Design the bare board for a rack temperature and humidity sensor: it carries all the electronics and must hold the sensing chip in room air, away from their heat. Sizes in mm from the case's centre; x right, y rear.

Room inside the case is 46 x 61. Two screw wells, 8.2 across, pass through at (±16.5, 0). Dowels 1.8 across at (±8, -25.5) project 1.4 above the supports, under the jacks. Screws of 2.2 hold it at (0, -10.5) and (0, 16.5).

Two jacks at x ±9.7 each have 3.15 pegs 11.43 apart at y -24.6, and eight tails, 3.2 long, at 1.27 pitch, alternating between y -18.25 and -15.71. Five 1.0 terminal pins stand 5 apart on y 24, centred. Lamp leads, 0.5 thick, stand 2.54 apart along y at (16, 23.5).

Air rises past the left side between y 4 and 18. Cables push 30 N and tug 50 N along y. Yearly need: 20,000.

The chip's need for cool air shapes this board more than the circuit does. I give it a tongue 4 mm wide, from x -18.5 to -14.5, joined only at the rear edge. Its tip is at y 5.5, and a 1.5 mm slit frees it for 21 mm. The laminate's resistance along it is 0.021 / (0.8 x 6.4e-6), about 4,100 K/W. The chip's copper tracks lead heat past it, so they must be few and thin. The board's left edge is cut back behind y 0, so air passes all round.

The material is FR4, drilled and routed. At 1.6 mm it is thicker than the dowels' 1.4 mm projection, so the jacks sit flat over them, and 1.6 mm of each jack tail is left below for solder.

The outline is 43 x 60 mm. Side notches 9 mm wide clear the screw wells by 0.4 mm. Dowel holes of 2.0 mm locate the board more closely than the 2.5 mm screw holes, so the dowels set the jacks' position. Peg holes are 3.25 mm, tail holes 0.9, terminal holes 1.3 and lamp holes 0.8.

The model, in CadQuery:

```python
"""Circuit board."""

import cadquery as cq

BOARD_W = 43
BOARD_L = 60
BOARD_T = 1.6
BOARD_R = 2
NOTCH_W = 9  # round the case screws' wells
TONGUE_X, TONGUE_W, TONGUE_TIP, TONGUE_ROOT, SLIT_W = -16.5, 4, 5.5, 26, 1.5  # the sensor's tongue hangs from the cool rear edge
SLIT_X = TONGUE_X + (TONGUE_W + SLIT_W) / 2
CLEAR_D = 2.5
BOSS_X = 16.5
CASE_SCREWS = [(-BOSS_X, 0), (BOSS_X, 0)]
BOARD_SCREWS = [(0, -10.5), (0, 16.5)]
RIB_X = 8
RIB_Y = 25.5
DOWEL_HOLE = 2
DOWELS = [(-RIB_X, -RIB_Y), (RIB_X, -RIB_Y)]  # centre the jacks in the openings of the case's wall
JACK_X, JACK_Y = 9.7, -32.1
CONTACTS = 8
PEG_HOLE = 3.25
PEG_SPAN = 11.43
PEG_Y = 7.5
TAIL_PITCH = 1.27
TAIL_ROWS = (6.35, 8.89)
TAIL_HOLE = 0.9
JACKS = [(-JACK_X, JACK_Y), (JACK_X, JACK_Y)]
PEGS = [(-PEG_SPAN / 2, PEG_Y), (PEG_SPAN / 2, PEG_Y)]
TAILS = [(((CONTACTS - 1) / 2 - k) * TAIL_PITCH, PEG_Y + TAIL_ROWS[k % 2]) for k in range(CONTACTS)]  # pin 1 first
ACCESS_Y = 24
POLES = 5
POLE_PITCH = 5
PIN_HOLE = 1.3
POLE_XS = [(k - (POLES - 1) / 2) * POLE_PITCH for k in range(POLES)]
LAMP = (16, 23.5)
LEAD_HOLE = 0.8
LEAD_PITCH = 2.54
LEADS = [(0, -LEAD_PITCH / 2), (0, LEAD_PITCH / 2)]  # cathode first


def placed(origins, points):
    return [(x + dx, y + dy) for x, y in origins for dx, dy in points]


def board_blank():
    blank = (
        cq.Workplane("XY")
        .box(BOARD_W, BOARD_L, BOARD_T, centered=(True, True, False))
        .edges("|Z")
        .fillet(BOARD_R)
        .pushPoints([(1.5 * x, y) for x, y in CASE_SCREWS])
        .slot2D(BOSS_X + NOTCH_W, NOTCH_W)
        .cutBlind(BOARD_T)
        .pushPoints([(SLIT_X, TONGUE_ROOT / 2)])
        .slot2D(TONGUE_ROOT + SLIT_W, SLIT_W, 90)
        .cutBlind(BOARD_T)
    )
    for x, y in ((SLIT_X, TONGUE_TIP), (TONGUE_X - TONGUE_W / 2, BOARD_L)):  # air passes all round the tongue
        blank = blank.pushPoints([(x - BOARD_W / 2, y / 2)]).rect(BOARD_W, y).cutBlind(BOARD_T)
    return (
        blank.edges("|Z")
        .filter(
            lambda e: e.Center().x < SLIT_X
            and e.Center().y > 0
            and abs(e.Center().y - TONGUE_ROOT) > SLIT_W
        )
        .fillet(BOARD_R / 2)
    )


board = board_blank()
for points, diameter in (
    (BOARD_SCREWS, CLEAR_D),
    (DOWELS, DOWEL_HOLE),
    (placed(JACKS, PEGS), PEG_HOLE),
    (placed(JACKS, TAILS), TAIL_HOLE),
    ([(x, ACCESS_Y) for x in POLE_XS], PIN_HOLE),
    (placed([LAMP], LEADS), LEAD_HOLE),
):
    board = board.pushPoints(points).circle(diameter / 2).cutBlind(BOARD_T)

result = board
```
